Between the base of a robot and the deck that carries its tank there is an open gap of 28 mm, through which a laser scanner looks out. Four posts bridge it, each carrying about 50 N plus the pull of two M5 screws, 32 mm apart, that run right through from deck to base. Cables or a drain pass up the middle of each post; they go through holes of up to 17 mm in both 4 mm plates, whose grommets have barbs up to 18.2 mm across that reach 2 mm into the post. The posts are in plain sight and should shade the scanner as little as possible. That makes 4,800 posts a year.

The section is the same from end to end, so I have it extruded in 6063-T6, saw it and face it to 28 mm. At 4,800 a year the die pays for itself, and the duct and both screw holes come without machining. Facing matters because the four lengths decide whether the deck sits level.

A 20 mm square duct clears the grommets' barbs with almost a millimetre a side. Beside it stand 3.5 mm walls, which gives a width of 27 mm. The 5.5 mm screw holes lie in the solid ends, with 3.25 mm of metal toward the duct and as much outside, so the length is 44 mm. About 730 mm² remains; even 8 kN from the two screws presses it with only 11 MPa.

Black anodising keeps the posts dark in the gap.

The model, in build123d:

```python
"""Post."""

from build123d import *

BASE_TOP = 242
DECK_Z = 270
POST_W, POST_L, POST_BOLT, POST_DUCT = 27, 44, 16, 17
SIDES = (1, -1)
CLEARANCE = {2.5: 2.9, 3: 3.4, 3.5: 4, 4: 4.5, 5: 5.5, 6: 6.6}
POST_H = DECK_Z - BASE_TOP


def post_face():
    with BuildSketch() as face:
        RectangleRounded(POST_W, POST_L, 4)
        RectangleRounded(POST_W - 7, POST_DUCT + 3, 3, mode=Mode.SUBTRACT)  # cable duct
        with Locations(*[(0, t * POST_BOLT) for t in SIDES]):
            Circle(CLEARANCE[5] / 2, mode=Mode.SUBTRACT)
    return face.sketch


def make_post():
    with BuildPart() as post:
        extrude(post_face(), POST_H)
    return post.part


result = make_post(*())
```
